Upright of a motor-driven carriage. It carries the rail of two lifts and closes one side of the space behind a UVC-lit chamber. Keep it light.

Datum: y back from the rail's centreline, z up from the foot.
- Ends: carriage plate below, M5 at y ±35; motor plate at z 285.5, M5 at y −25 and 35.
- Edges: shutter at y −48; cover at y 56, M3 at z 61.5 and 201.5; flag there, M3 at z 7 and 17.
- Rail face: M3 at z 58 to 258, every 40. Sensors at y 40.5, z 128 and 246.5, M3 at ±9.5 in y; plugs pass through 4 behind and 14 below. 6 mm stop pins at y −40, z 46 and 271.
- Other face: traverse nut at z 23.5, 13 mm spigot, M3 at y ±9.5, 0.5 mm float.
- Stall: 120 N upward, 134 mm beside the column's middle and 148 before the rail.
- 300 a year.

A plate does both jobs. Its 104 mm width reaches from the shutter to the cover, so it walls off that side, and it is stiff against the long forward lever of a stall.

The sideways lever bends it across its 10 mm thickness. The weakest section is at the traverse nut, where a 14 mm bore and two threads leave 84 mm. If the foot took everything, the stress there would be 120 x 134 / (84 x 10² / 6) = 11.5 MPa. The M5 threads in the ends ask for the thickness more than the load does: they keep 2.5 mm of metal on either side.

In 6061 it weighs 10 x 104 x 285.5 mm³ x 2.7 g/cm³ = 0.8 kg; steel would be 2.3 kg for the traverse motor to move.

The rail's face and both ends are milled in one set-up, so that the rail stands square to the carriage. The nut's bore leaves 0.5 mm round its spigot for lining up. Two 12 mm holes pass the sensors' plugs. The plate is anodised.

The front edge has no holes. It faces the chamber, and even a blind hole 3.4 mm wide and 8 mm deep could hold splashes where the UVC does not reach.

CAD program (build123d, mm):

```python
"""Column. Drawn with the rail's centreline at y 200, the foot at z 68.5 and the rail's face at x 32."""

import math
from build123d import *


class Rail:
    def __init__(self, w, h, pitch, block_w, block_l, block_h, across, along, tapped):
        self.w, self.h, self.pitch = w, h, pitch
        self.block_w, self.block_l, self.block_h = block_w, block_l, block_h
        self.across, self.along, self.tapped = across, along, tapped


class Screws:
    def __init__(self, kind, d, length, spots):
        self.kind, self.d, self.length, self.spots = kind, d, length, spots


REAR = 381
WALL = 4
RECESS_Y = (12, 21)
NOSE = (-29, 307)
FASCIA_TILT = 8
SCREEN_X = 74
SCREEN_UP = 57.5
BASE_Z = 38.5
BASE_T = 6
FLOOR = BASE_Z + BASE_T
PANEL_T = 1.5
PANEL_X = 168
PANEL_Y = REAR - 2
HINGE_X = 123
HINGE_Y = 13
HINGE_Z = 41.5
DOOR_T = 6
DOOR_FACE = -3.5
DROOP = 2
DOOR_BACK = DOOR_FACE - DOOR_T
LEAF_T = 2.5
ROOF = 325
BACK = 148
DECK = 102
NEST_X = (-70, 70)
NEST_Y = 84
LOCATOR_H = 16.5
PITCH = 9
HEATED = [x + (column - 6.5) * PITCH for x in NEST_X for column in (1, 6, 7, 12)]
STRIP_Z = 83
POSTS = [(x, y) for x in (-140.5, 0, 140.5) for y in (34.5, 125)]
UV_AT = (0, 44, ROOF)
LED_AT = (-45, 61, ROOF)
FILTER_AT = (50, 99)
FILTER_L = 200
FILTER_H = 20
PLENUM_H = 22
DUCT_T = 3
FAN_X = 45
CARRIAGE_X = -22.5
FRAME_T = 6.5
COMB_TOP = 214
ROD_BOTTOM = 268.5
YOKE_Y = 131
YOKE_T = 8
SLIDE_T = 7
SLIDE_Y = YOKE_Y + YOKE_T
COMB_STOP = 56.5
ROD_OVER = 9
TRAVERSE = (-8, 48)
SCREW_X = 6
SCREW_Y = (175, 225)
RAIL_Y = 200
TRAVERSE_Z = 92
PLATE_T, COLUMN_X, COLUMN_Y, HEAD_Z, BRACKET_X = 8, (32, 42), (152, 256), 354, 95
LIFT_X, LIFT_Y, LIFT_H, LIFT_Z = (-15.5, 16), (SLIDE_Y + SLIDE_T, 240), 35, (174, 292.5)
PLATE_X = (-30, 45)
SHIM_T = 1
BLOCK_X, GUIDE_Y, PORTAL_X, PORTAL_Y, STEEL_T = 15, 280, 174, (260, 298), 3
MGN12, MGN15 = Rail(12, 8, 25, 27, 34.7, 13, 20, 15, 3.5), Rail(15, 10, 40, 32, 58.8, 16, 25, 25, 4)
CARRIAGE_Z, PORTAL_Z = FLOOR + MGN15.block_h, HEAD_Z - SHIM_T - MGN12.block_h
COLUMN_Z = CARRIAGE_Z + PLATE_T
BOARD_T = 1.6
STANDOFF = 10
BOARD_HOLES = [(x, y) for x in (-95, 0, 95) for y in (-50, 50)]
SUPPLY_AT = (-40, 128)
EARTH_AT = (115, 170)
BOND_AT = (145, 330, FLOOR)
UP, DOWN, FORE, AFT, LEFT, RIGHT = Rot(), Rot(180, 0, 0), Rot(90, 0, 0), Rot(-90, 0, 0), Rot(0, -90, 0), Rot(0, 90, 0)
HANG = (Align.CENTER, Align.CENTER, Align.MAX)
STAND = (Align.CENTER, Align.CENTER, Align.MIN)
CUT = Mode.SUBTRACT


def grid(xs, ys, zs, way=UP):
    return [Pos(x, y, z) * way for x in xs for y in ys for z in zs]


def on(places, spots):
    return [place * spot for place in places for spot in spots]


def square(a, b, z, way=UP):
    return grid((-a / 2, a / 2), (-b / 2, b / 2), [z], way)


CARRIAGE = Pos(CARRIAGE_X, 0, 0)
DOOR = Pos(0, HINGE_Y, HINGE_Z) * Rot(DROOP, 0, 0)
FACE = Pos(0, *NOSE) * Rot(90 - FASCIA_TILT, 0, 0)
SCREEN = FACE * Pos(SCREEN_X, SCREEN_UP)
BOARD = Pos(-30, PANEL_Y + PANEL_T - STANDOFF, 270) * FORE
LIFTS = [CARRIAGE * Pos(0, 0, z) for z in LIFT_Z]
YOKES = [CARRIAGE * Pos(0, 0, COMB_TOP) * Rot(0, 180, 0), CARRIAGE * Pos(0, 0, ROD_BOTTOM)]
HINGES = [Pos(x, HINGE_Y, HINGE_Z) for x in (-HINGE_X, HINGE_X)]
STRIPS = [Pos(x, NEST_Y, STRIP_Z) for x in HEATED]
FILTER, DUCT = Pos(*FILTER_AT, ROOF), Pos(*FILTER_AT, ROOF + 1)
FAN = DUCT * Pos(FAN_X, 0, PLENUM_H)
MOTORS = [*(CARRIAGE * Pos(SCREW_X, y, HEAD_Z + PLATE_T) * DOWN for y in SCREW_Y), Pos(BRACKET_X + STEEL_T, RAIL_Y, TRAVERSE_Z) * LEFT]
NUT_SEATS = [Pos(SCREW_X, y, 0) * Rot(0, 0, turn) * DOWN for y, turn in zip(SCREW_Y, (45, -45))]
NUTS = [*(lift * seat for lift, seat in zip(LIFTS, NUT_SEATS)), CARRIAGE * Pos(COLUMN_X[1], RAIL_Y, TRAVERSE_Z) * RIGHT]
BLOCKS = [*(lift * Pos(COLUMN_X[0], RAIL_Y, LIFT_H / 2) * LEFT for lift in LIFTS), CARRIAGE * Pos(BLOCK_X, GUIDE_Y, PORTAL_Z)]
LONG_BLOCK = CARRIAGE * Pos(BLOCK_X, RAIL_Y, FLOOR)
RAILS = [CARRIAGE * Pos(COLUMN_X[0], RAIL_Y, 226.5) * LEFT, Pos(15, GUIDE_Y, PORTAL_Z), Pos(10, RAIL_Y, FLOOR)]
RAIL_HOLES = range(-100, 101, MGN15.pitch), (-50, 0, 50), (-60, 20, 60)
LIFT_FLAG = Pos(26, LIFT_Y[1], LIFT_H / 2) * AFT * Rot(0, 0, 180)
FLAGS = [*(lift * LIFT_FLAG for lift in LIFTS), CARRIAGE * Pos(sum(COLUMN_X) / 2, COLUMN_Y[1], FLOOR + 6) * AFT * Rot(0, 0, -90)]
SENSORS = [*(lift * Pos(COLUMN_X[0], LIFT_Y[1] + 0.5, LIFT_H / 2 + 5) * LEFT for lift in LIFTS), CARRIAGE * Pos(COLUMN_X[0] - 6.5, COLUMN_Y[1] + 0.5, FLOOR)]
LEAD_HOLES = on(SENSORS[:2], [Pos(-14, 4)])
PINS = [*(CARRIAGE * Pos(x + end + math.copysign(3, end), 235, BASE_Z) for x, end in zip(PLATE_X, TRAVERSE)),  # they meet the carriage plate and the lift blocks, never a runner
        *(CARRIAGE * Pos(COLUMN_X[1] - 1, 160, z) * LEFT for z in (LIFT_Z[0] - COMB_STOP - 3, LIFT_Z[1] + LIFT_H + ROD_OVER + 3))]
SUPPLY = Pos(SUPPLY_AT[0], PANEL_Y, SUPPLY_AT[1]) * FORE
EARTH = Pos(EARTH_AT[0], PANEL_Y + PANEL_T, EARTH_AT[1]) * FORE
LUGS = [*on([EARTH], grid([0], [0], (2, 6, 6.8))), Pos(BOND_AT) * Pos(0, 0, 0.5)]  # the mains earth lies first, under a nut of its own
CLIPS = [CARRIAGE * Pos(-20, 270, HEAD_Z + PLATE_T), Pos(-125, GUIDE_Y, PORTAL_Z)]
CAP, BUTTON, SUNK, PAN, SHOULDER, THUMB = "ISO4762", "ISO7380", "ISO10642", "TAPPING", "shoulder screw", "knurled thumb screw"
SCREWS = {
    "Hood screw": Screws(BUTTON, 4, 12, grid((-197, 197), (70, 245), [BASE_Z], DOWN)),
    "Fascia screw": Screws(PAN, 3.5, 16, grid((-164, 164), [RECESS_Y[1] + WALL], [365], AFT) + grid([-50], [RECESS_Y[1] + WALL], (355, 405), AFT)),
    "Screen screw": Screws(PAN, 2.9, 9.5, on([SCREEN], square(176, 80, -14.5, DOWN))),
    "Hinge screw": Screws(BUTTON, 3, 8, on(HINGES, grid((-18, 0, 18), [11], [FLOOR + LEAF_T - HINGE_Z]))),
    "Leaf screw": Screws(BUTTON, 3, 6, on([DOOR * Pos(x, 0) for x in (-HINGE_X, HINGE_X)], grid((-18, 0, 18), [-11], [DOOR_BACK - LEAF_T], DOWN))),
    "Handle screw": Screws(SUNK, 3, 8, on([DOOR], grid((-150, 0, 150), [-216.5], [DOOR_BACK - 3.5], DOWN))),
    "Post screw": Screws(CAP, 3, 14, [Pos(x, y, BASE_Z) * DOWN for x, y in POSTS]),
    "Locator screw": Screws(CAP, 3, 45, [Pos(x, y, DECK + LOCATOR_H - 4.5) for x, y in POSTS]),  # tightened with a gauge plate in each nest and the rods lowered into it
    "Strip screw": Screws(SHOULDER, 3, 5, on(STRIPS, grid([0], (-2 * PITCH, 2 * PITCH), [0], DOWN))),
    "Liner screw": Screws(BUTTON, 4, 6, grid((-179, 179), (50, 130), [FLOOR + 1])),
    "Wall screw": Screws(BUTTON, 4, 6, grid((-155, 155), [BACK + 11], [FLOOR + 1])),
    "Roof screw": Screws(BUTTON, 4, 6, grid((-154, 154), [BACK - 10], [ROOF + 2])),
    "Fan screw": Screws(PAN, 3.5, 13, [FAN * Pos(47 * s, -18 * s, 3) for s in (-1, 1)]),
    "Duct screw": Screws(BUTTON, 4, 8, on([DUCT], square(FILTER_L + 16, 40, DUCT_T))),
    "Filter screw": Screws(THUMB, 4, 25, on([FILTER], grid((8 - FILTER_L / 2, FILTER_L / 2 - 8), [0], [-FILTER_H], DOWN))),  # undone by hand in the chamber
    "Lamp screw": Screws(BUTTON, 3, 6, on([Pos(UV_AT), Pos(LED_AT)], grid((-70, 70), [0], [1]))),
    "Frame screw": Screws(CAP, 3, 14, on(YOKES, grid((-72, -20, 20, 72), [YOKE_Y - 8], [FRAME_T / 2], FORE))),
    "Yoke screw": Screws(CAP, 4, 10, on(YOKES, [Pos(x, YOKE_Y + 4, z) * FORE for x, z in ((-9.5, 9.5), (0, 15), (9.5, 9.5))])),
    "Slide screw": Screws(CAP, 3, 14, on(LIFTS, grid((-9, 3), [SLIDE_Y], [8], FORE))),
    "Buffer screw": Screws(CAP, 3, 40, [LIFTS[1] * Pos(-3, LIFT_Y[0] + 5.5, LIFT_H - 3.5)]),
    "Lift screw": Screws(CAP, 3, 35, on(BLOCKS[:2], square(MGN15.along, MGN15.across, COLUMN_X[0] - LIFT_X[0]))),
    "Guide screw": Screws(CAP, 3, 8, on(BLOCKS[2:], square(MGN12.along, MGN12.across, MGN12.block_h + 5))),
    "Carriage screw": Screws(CAP, 3, 8, on([LONG_BLOCK], square(MGN15.along, MGN15.across, MGN15.block_h + 5))),
    "Column screw": Screws(CAP, 5, 20, on([CARRIAGE], grid([sum(COLUMN_X) / 2], (165, 235), [CARRIAGE_Z], DOWN))),
    "Head screw": Screws(CAP, 5, 20, on([CARRIAGE], grid([sum(COLUMN_X) / 2], (175, 235), [HEAD_Z + PLATE_T]))),
    "Lift rail screw": Screws(CAP, 3, 14, on(RAILS[:1], grid(RAIL_HOLES[0], [0], [MGN15.h - 4.5]))),
    "Guide rail screw": Screws(CAP, 3, 8, on(RAILS[1:2], grid(RAIL_HOLES[1], [0], [MGN12.h - 4.5]))),
    "Base rail screw": Screws(CAP, 3, 10, on(RAILS[2:], grid(RAIL_HOLES[2], [0], [MGN15.h - 4.5]))),
    "Motor screw": Screws(CAP, 3, 8, on(MOTORS[:2], square(31, 31, 4.5))),  # NEMA 17
    "Traverse screw": Screws(CAP, 3, 6, on(MOTORS[2:], square(31, 31, STEEL_T))),  # NEMA 17
    "Nut screw": Screws(CAP, 3, 10, on(NUTS, grid([0], (-9.5, 9.5), [3.5]))),  # the nuts float 0.5, and are tightened when run up to their motors
    "Flag screw": Screws(BUTTON, 3, 6, on(FLAGS, grid((25, 35), [0], [1]))),
    "Sensor screw": Screws(CAP, 3, 8, on(SENSORS, grid([0], (-9.5, 9.5), [3]))),
    "Shutter screw": Screws(BUTTON, 3, 6, on([CARRIAGE], grid((-1, 35), [COLUMN_Y[0]], (CARRIAGE_Z + PLATE_T / 2, HEAD_Z + PLATE_T / 2), FORE))),
    "Cover screw": Screws(BUTTON, 3, 6, on([CARRIAGE], grid([PLATE_X[0] - 1], [170], (CARRIAGE_Z + PLATE_T / 2, HEAD_Z + PLATE_T / 2), LEFT)
                                           + grid([sum(COLUMN_X) / 2], [COLUMN_Y[1] + 1], (130, 270), AFT))),
    "Clip screw": Screws(BUTTON, 3, 6, on(CLIPS, [Pos(10, 0, 1.5)])),
    "Portal screw": Screws(CAP, 5, 8, grid((-PORTAL_X - 16, PORTAL_X + 16), (PORTAL_Y[0] + 8, PORTAL_Y[1] - 8), [FLOOR + STEEL_T])),
    "Bracket screw": Screws(CAP, 5, 8, grid([BRACKET_X + 22], (RAIL_Y - 27, RAIL_Y + 27), [FLOOR + STEEL_T])),  # beside the motor
    "Panel screw": Screws(BUTTON, 4, 8, grid((7 - PANEL_X, PANEL_X - 7), [PANEL_Y + PANEL_T], (75, 235, 400), AFT)),
    "Supply screw": Screws(BUTTON, 4, 6, on([SUPPLY], square(150, 50, -PANEL_T, DOWN))),
    "Earth screw": Screws(CAP, 4, 6, [LUGS[3] * Pos(0, 0, 0.8)]),
    "Board screw": Screws(BUTTON, 3, 6, [BOARD * Pos(x, y, BOARD_T) for x, y in BOARD_HOLES]),
}
THREAD_PITCH = {3: 0.5, 4: 0.7, 5: 0.8}


def block(xs, ys, zs, mode=Mode.ADD):
    with Locations((min(xs), min(ys), min(zs))):
        Box(max(xs) - min(xs), max(ys) - min(ys), max(zs) - min(zs), align=Align.MIN, mode=mode)


def bore(spots, d, depth, place=UP, align=HANG):
    with Locations(*on([place.inverse()], spots)):
        Cylinder(d / 2, depth, align=align, mode=CUT)


def tap(*names, place=UP, through=False):
    """Tapped 1.5 pitches past the screw's tip and drilled 2 further, or right through; a pilot hole for a tapping screw."""
    for s in map(SCREWS.get, names):
        if s.kind == PAN:
            bore(s.spots, round(0.8 * s.d, 1), s.length + 1, place)
        else:
            bore(s.spots, s.d, s.length + (6 if through else 1.5 * THREAD_PITCH[s.d]), place)
            bore(s.spots, s.d - THREAD_PITCH[s.d], s.length + 3.5 * THREAD_PITCH[s.d], place)


with BuildPart() as p:
    block(COLUMN_X, COLUMN_Y, (COLUMN_Z, HEAD_Z))
    bore(NUTS[2:], 14, 10, CARRIAGE)
    bore(on(PINS[2:], [Pos(0, 0, -1)]), 6, 10, CARRIAGE, STAND)
    bore(LEAD_HOLES, 12, 10, CARRIAGE)  # the sensors' plugs pass
    tap("Lift rail screw", "Nut screw", "Sensor screw", place=CARRIAGE, through=True)
    tap("Column screw", "Head screw", "Flag screw", "Cover screw", place=CARRIAGE)

result = p.part
```
